Design the holder for a cable-finding probe at the bow of a submersible. The datum is the axis of the frame tube that carries it.

- Frame tube: steel, 42 mm outside, running across the craft. The holder is welded to it.
- Probe: axis parallel to the tube, 295 mm ahead of it and 50 mm below. It is 830 mm long, weighs 4.9 kg, and sticks out to one side.
- The probe's 60 mm shoulder bears on the holder. Its M16 stud is 32 mm long and takes a nut 19.6 mm high.
- The probe's tip may be knocked with 200 N from any side.
- The probe must come off with one spanner.
- Sea water; painted. One a year.

The stud sets the thickness: 32 less the nut's 19.6 leaves 12 mm at most. A single 10 mm plate of S355 fits, welds to the tube and is laser-cut. It stands square to the tube, so the probe's shoulder lies flat on it, with one 17 mm hole for the stud.

A knock at the tip puts 200 N × 0.83 m = 166 N m into the plate. From ahead, this bends the plate across its thickness: at about 92 mm depth, 166,000 / 1,530 = 108 MPa. From above, it twists the plate, with about 58 MPa of shear. Both are well under yield.

The plate is 90 mm deep at the probe and 102 at the tube. There it is cut to a half circle that wraps the tube's front, so the weld runs round the tube and not just along a line. The outer corners are rounded to 30 mm, to catch less cable.

The part in FreeCAD (millimetres):

```python
"""Probe bracket, drawn lying flat: the tube's axis is x = y = 0, -x points ahead and y up."""

import FreeCAD as App
import Part
from FreeCAD import Vector

CLEAR = {3: 3.4, 4: 4.5, 5: 5.5, 6: 6.6, 8: 9, 10: 11, 12: 13.5, 16: 17, 20: 22, 24: 25}
GAP = 0.1  # root gap of welds on curved faces
PLATE_T = 10
FRAME_Y = 530
CROSS_D = 42
TOP_CROSS_Z = 610
PROBE_AT = (135, -825, 560)


def eyes(plate, places, d):
    """Cuts round holes through the plate."""
    for u, v in places:
        plate = plate.cut(Part.makeCylinder(d / 2, PLATE_T + 2, Vector(u, v, -1)))
    return plate


y, z = PROBE_AT[1] + FRAME_Y, PROBE_AT[2] - TOP_CROSS_Z
points = [(0, 42), (y - 42, z + 42), (y - 42, z - 48), (0, -60)]
outline = Part.makePolygon([Vector(u, v, 0) for u, v in points + points[:1]])
p = Part.Face(outline).extrude(Vector(0, 0, PLATE_T))

# round the two upright edges at the probe end
corners = [
    e for e in p.Edges
    if abs(e.CenterOfMass.x - (y - 42)) < 0.01 and abs(e.CenterOfMass.z - PLATE_T / 2) < 0.01
]
p = p.makeFillet(30, corners)

p = eyes(p, [(0, 0)], CROSS_D + 2 * GAP)
p = eyes(p, [(y, z)], CLEAR[16])

result = p
Part.show(result)
```
